This is the roof of a palm-sized cat toy car; 200,000 a year. Positions are ahead of the rear axle and above the floor.
- It closes on a lower shell at height 23, 41 mm wide, from 18.5 behind to 55.5 ahead. Total height: 50 at most.
- 1.7 mm thread-forming screws reach up 4.8 mm past seats 11.8 behind, ±7.3 across, height 23, and 45.2 ahead, ±9.8, height 27.
- Side panels fill 56 x 26 mm round-ended windows centred 18.5 ahead at height 23. Their flanges, 0.75 mm larger all round and 17 to 17.9 out, must be trapped.
- A springy tail plugs in 11.8 behind: 6 x 3.8 mm plug, 8.85 mm long, with end beads that start 7.25 mm down and snap underneath.
- A 1.1 mm visor, 27.6 wide, lies flush from 27.6 ahead down to height 24.4. Behind it, a sensor needs a view 11 x 6.4 mm from height 26.8; its board's top edge is 45.2 ahead, at 37.2.
- A 2 x 2.4 mm light guide must show through the roof 29.3 ahead, 15 left.
- Loads: 70 N on the roof, 50 N on the visor, falls of 850 mm.

The roof has to carry a cat and hold its neighbours in place, so I mould it in ABS, which is tough in a fall, with a 2 mm wall. The roof is arched across, curves down at nose and tail, and tops out at 45 mm.

Under the visor the skin steps down 1.1 mm to a floor 1.2 mm thick. The visor is glued to that floor, which backs it up everywhere except at the sensor's window.

The tail's socket is a sleeve open at its lower end, so the plug's beads can snap out beneath it. It tapers to about 6 x 4 mm there, which leaves 0.1 mm on each flat of the plug.

Four drafted bosses take the screws in holes 7.5 mm deep. A lip 1 mm high at nose and tail lines up the two shells. A rib stops 0.2 mm above the sensor board and keeps it down. The light guide ends under 0.8 mm of white skin, thin enough to glow. The windows have a 0.85 mm step that traps the panels' flanges.

The part in CadQuery (millimetres):

```python
"""Upper shell."""

import math
import cadquery as cq

DRAFT = 0.6  # degrees, on posts, ribs and pockets
PLAY = 0.1  # between mouldings that sit in each other
BODY_R = 22
BODY_Z = 23  # height of the capsule's middle
NOSE_Y, REAR_Y = -33.5, -3.5  # centres of its two ends
SIDE_X = 20.5
SIDE_R = 13  # radius of the flat sides
CROWN_R = (SIDE_X**2 + (BODY_R - SIDE_R) ** 2) / (2 * (BODY_R - SIDE_R))  # arc from side to side
WALL = 2
LIP_H, LIP_X = 1, 13.5  # lip between the shells
VISOR_X, VISOR_REAR_Y, VISOR_FRONT_Z, VISOR_CORNER = 13.8, -27.6, 24.4, 6.4
VISOR_T, VISOR_FLOOR = 1.1, 1.2
LAMP_X, LAMP_SKIN = 15, 0.8  # thin spot that the status lamps glow through
PIPE_W = 2
PIPE_T = 2.4
PIPE_SOCKET_Z = 35.5
FLANGE_X = 17
FLANGE_STEP = 17.9
FLANGE_R = 13.75
SCREW_L = 6
PILOT = 1.35
BOSS_D = 3.8
SEAT = 1.2
DEEP_PILOT = 7.5
FRONT_PILLARS, FRONT_PILLAR_Z = [(9.8, -45.2), (-9.8, -45.2)], 27
REAR_PILLARS = [(7.3, 11.8), (-7.3, 11.8)]
ROOT_ANGLE = 44
ROOT_Y, ROOT_Z = REAR_Y + BODY_R * math.sin(math.radians(ROOT_ANGLE)), BODY_Z + BODY_R * math.cos(math.radians(ROOT_ANGLE))
PLUG_W = 6
PLUG_T = 4
PLUG_L = 7
LEAD_IN = 0.3
STATUS_AT = (10.6, -29.3)
SENSOR_W = 13.6
SENSOR_H = 10.2
EYE_WINDOW = (11, 6.4)


def post(d, z0, z1, spots):
    """Round posts or holes along z: d across at z0, and wider toward z1 by the draft."""
    wide = d + 2 * abs(z1 - z0) * math.tan(math.radians(DRAFT))
    cone = cq.Solid.makeCone(d / 2, wide / 2, abs(z1 - z0), cq.Vector(0, 0, z0), cq.Vector(0, 0, z1 - z0))
    return cq.Workplane("XY").pushPoints(spots).eachpoint(lambda loc: cone.moved(loc), combine=True)


def pilots(mouth, floor, spots):
    """Drafted holes for the thread-forming screws, of the pilot's size halfway along the thread."""
    return post(PILOT - (2 * abs(floor - mouth) - SCREW_L + SEAT) * math.tan(math.radians(DRAFT)), floor, mouth, spots)


def drafted(sketch, at, z0, z1, angle=DRAFT):
    """The sketch, centred on a spot at z0, drawn toward z1 and narrowing by the draft."""
    start = cq.Plane(origin=(at[0], at[1], z0), xDir=(1, 0, 0), normal=(0, 0, z1 - z0))
    return cq.Workplane(start).placeSketch(sketch).extrude(abs(z1 - z0), taper=angle)


def rounded(width, length, radius):
    return cq.Sketch().rect(width, length).vertices().fillet(radius).reset()


def stadium(length, width):
    return cq.Sketch().slot(length - width, width)


def polygon(*points):
    return cq.Sketch().polygon([*points, points[0]])


def crown(x, inset=0):
    """Radius of the body's ends at x, inset under the skin."""
    return math.sqrt((CROWN_R - inset) ** 2 - x * x) - CROWN_R + BODY_R


def round_body(profile, nose_only=False):
    """A profile (x across, y out from the middle) taken once round the body's side view."""
    nose = cq.Workplane("XZ", origin=(0, NOSE_Y, BODY_Z)).placeSketch(profile)
    swept = nose.revolve(180, (0, 0), (1, 0))
    if nose_only:
        return swept
    rear = cq.Workplane("XZ", origin=(0, REAR_Y, BODY_Z)).placeSketch(profile)
    middle = nose.extrude(NOSE_Y - REAR_Y).mirror("XY", (0, 0, BODY_Z), union=True)
    return swept.union(rear.revolve(180, (0, 0), (-1, 0))).union(middle)


def capsule(inset=0):
    half = SIDE_X - inset / 2
    profile = (
        cq.Sketch()
        .arc((half, crown(half, inset)), (0.0, crown(0, inset)), (-half, crown(half, inset)))
        .segment((-half, 0.0))
        .segment((half, 0.0))
        .close()
        .assemble()
    )
    return round_body(profile)


def side_opening(reach=SIDE_X + 1):
    """The two windows for the side panels, with the grooves for their flanges."""
    step = FLANGE_STEP + 0.25 + PLAY
    half = [(reach, 0), (reach, SIDE_R), (step, SIDE_R), (step - 0.25, FLANGE_R + PLAY), (FLANGE_X - 1.5, FLANGE_R + PLAY)]
    return round_body(polygon(*half, *[(-x, r) for x, r in reversed(half)]))


def hollow_body():
    shell = capsule().cut(capsule(WALL)).cut(side_opening())
    x = FLANGE_X - PLAY
    for s in (1, -1):  # ribs that take a push on the panels
        rib = polygon((s * (x + 0.06), 14.8), (s * (x - 0.06), 12.6), (s * (x - 1), 12.6), (s * (x - 1.3), 15.5))
        shell = shell.union(round_body(rib, nose_only=True))
    return shell


def visor_cone(inset):
    """The visor's outline, inset, as a funnel that opens up and forward from inside the nose."""
    apex = cq.Vector(0, VISOR_REAR_Y - 2, BODY_Z - 1)
    start = NOSE_Y - VISOR_REAR_Y + inset
    end = BODY_R * math.acos((VISOR_FRONT_Z - BODY_Z) / BODY_R) - inset
    sheet = cq.Face.makePlane(end - start, 2 * (VISOR_X - 0.87 * inset))
    unrolled = sheet.fillet2D(VISOR_CORNER - inset, sheet.Vertices()).outerWire()
    rays = []
    for k in range(48):
        spot = unrolled.positionAt(k / 48)
        x, s = spot.x, spot.y + (start + end) / 2
        turn = max(s, 0) / BODY_R
        rays.append(cq.Vector(x, NOSE_Y - min(s, 0) - crown(x) * math.sin(turn), BODY_Z + crown(x) * math.cos(turn)) - apex)
    way = cq.Vector(0, -0.66, 0.75).normalized()
    rims = [
        cq.Wire.assembleEdges([cq.Edge.makeSpline([apex + r * (far / r.dot(way)) for r in rays], periodic=True)])
        for far in (7, 28)
    ]
    return cq.Workplane(obj=cq.Solid.makeLoft(rims, True))


def roof_openings():
    """The visor's recess and the tail's socket."""
    socket = drafted(stadium(PLUG_W + 0.25, PLUG_T + 0.25), (0, ROOT_Y), ROOT_Z + 5, ROOT_Z - PLUG_L - 0.5)
    return visor_cone(0).cut(capsule(VISOR_T)).union(socket)


SENSOR_Y, EYE_SILL = FRONT_PILLARS[0][1], FRONT_PILLAR_Z - 0.2
LAMP_AT = (LAMP_X, STATUS_AT[1])


def eye_window():
    """The sensor looks through the floor of the visor's recess."""
    return cq.Workplane("XY", origin=(0, SENSOR_Y - 3 - 10, EYE_SILL)).box(
        EYE_WINDOW[0], 10, EYE_WINDOW[1], centered=(True, False, False)
    )


def shell_lip():
    band = cq.Workplane("XY", origin=(0, 0, BODY_Z - LIP_H)).box(2 * LIP_X, 200, LIP_H + 1, centered=(True, True, False))
    return capsule(WALL / 2 + PLAY).intersect(band)


def half_space(z):
    return cq.Workplane("XY", origin=(0, 0, z)).box(400, 400, 200, centered=(True, True, False))


# bosses, the sockets of tail and light pipe, and a rib that keeps the sensor board down
inside = (
    post(BOSS_D, BODY_Z, 45, REAR_PILLARS)
    .union(drafted(stadium(PLUG_W + 2.8, PLUG_T + 2.8), (0, ROOT_Y), 45, ROOT_Z - PLUG_L))
    .union(drafted(rounded(PIPE_W + 1.9, PIPE_T + 2.2, 0.8), LAMP_AT, 45, PIPE_SOCKET_Z))
    .union(post(BOSS_D, FRONT_PILLAR_Z, 45, FRONT_PILLARS))
    .union(drafted(rounded(SENSOR_W - 3, 1.4, 0.3), (0, SENSOR_Y), 45, FRONT_PILLAR_Z + SENSOR_H + 2 * PLAY))
    .intersect(capsule(VISOR_T + 0.3))
)
floor = capsule(WALL - 0.3).cut(capsule(VISOR_T + VISOR_FLOOR)).intersect(visor_cone(-0.6))
lamp = (
    drafted(rounded(PIPE_W + PLAY, PIPE_T + PLAY, 0.1), LAMP_AT, PIPE_SOCKET_Z, 45, 0.5)
    .union(drafted(rounded(PIPE_W + 0.6, PIPE_T + 0.6, 0.5), LAMP_AT, PIPE_SOCKET_Z, PIPE_SOCKET_Z + LEAD_IN, 45))
    .intersect(capsule(LAMP_SKIN))
)
kept = half_space(BODY_Z).union(shell_lip())

result = (
    hollow_body()
    .intersect(kept)
    .union(floor)
    .union(inside)
    .cut(roof_openings())
    .cut(eye_window())
    .cut(lamp)
    .cut(pilots(BODY_Z, BODY_Z + DEEP_PILOT, REAR_PILLARS))
    .cut(pilots(FRONT_PILLAR_Z, FRONT_PILLAR_Z + DEEP_PILOT, FRONT_PILLARS))
)
```
